Two cables from a control cabinet plug into the back of a robot's base. The panel closes the opening there and carries both inlets. Crews plug and unplug them by hand at every event, on dusty floors. The yearly need is 100.

Sizes are width × height, centred on the opening.

- The base has a milled face 150 mm wide, which ends 62 mm above the centre. Its opening is 134 × 108 mm, less an 11 mm square post in each corner.
- The posts have M5 threads at 130 × 104 mm.
- The motor inlet has a flange of 113 × 43 mm, 4 mm thick, with four M4 × 8 screws at 103 × 32 mm. Its rear body, 74 × 34 mm, passes through the panel.
- The data inlet screws in with an M12 thread and has a 17 mm hexagon.
- Both inlets must be fitted from outside.

A flat plate with one window and nine holes suits the laser, so there is no fold and no tool. The material follows from the threads: the M4 screws leave 4 mm below the inlet's flange, so the panel is 4 mm steel and gives them one full diameter of thread. No nuts have to be held inside the base.

The panel measures 150 × 124 mm with 8 mm corners and covers the milled face round the opening. The heavy motor inlet sits 14 mm below the centre in a window of 82 × 35 mm. The data inlet is above it, 40 mm to the side and 30 mm up, which leaves at least 12 mm between hexagon and flange. All the inlets' screws fall inside the opening and clear the corner posts. The tapped holes let both inlets go in from outside. The panel is tumbled, so its edges are safe to touch.

The part in FreeCAD (millimetres):

```python
"""Connector panel."""

import FreeCAD as App
import Part
from FreeCAD import Vector


def corners(w, h, centre=(0, 0)):
    return [(centre[0] + i * w / 2, centre[1] + j * h / 2) for i, j in ((1, 1), (-1, 1), (-1, -1), (1, -1))]


CLEAR = {3: 3.4, 4: 4.5, 5: 5.5, 6: 6.6, 8: 9, 10: 11, 16: 17.5}
PANEL_SIZE = (150, 124)
PANEL_T = 4
PANEL_BOLTS, MOTOR_INLET, DATA_INLET = corners(130, 104), (0, -14), (40, 30)
INLET_WINDOW, INLET_BOLTS = (82, 35), corners(103, 32, MOTOR_INLET)  # size 16B bulkhead housing


def oblong(w, h, r, centre=(0, 0)):
    """A block of the panel's thickness with rounded upright edges."""
    box = Part.makeBox(w, h, PANEL_T, Vector(centre[0] - w / 2, centre[1] - h / 2, 0))
    return box.makeFillet(r, [e for e in box.Edges if e.BoundBox.ZLength > PANEL_T / 2])


def drilled(spots, d):
    return [Part.makeCylinder(d / 2, PANEL_T, Vector(x, y, 0)) for x, y in spots]


panel = oblong(*PANEL_SIZE, 8)
panel = panel.cut(oblong(*INLET_WINDOW, 3, MOTOR_INLET))
panel = panel.cut(drilled(PANEL_BOLTS, CLEAR[5]))
panel = panel.cut(drilled(INLET_BOLTS, 4))
panel = panel.cut(drilled([DATA_INLET], 12))

result = panel
Part.show(result)
```
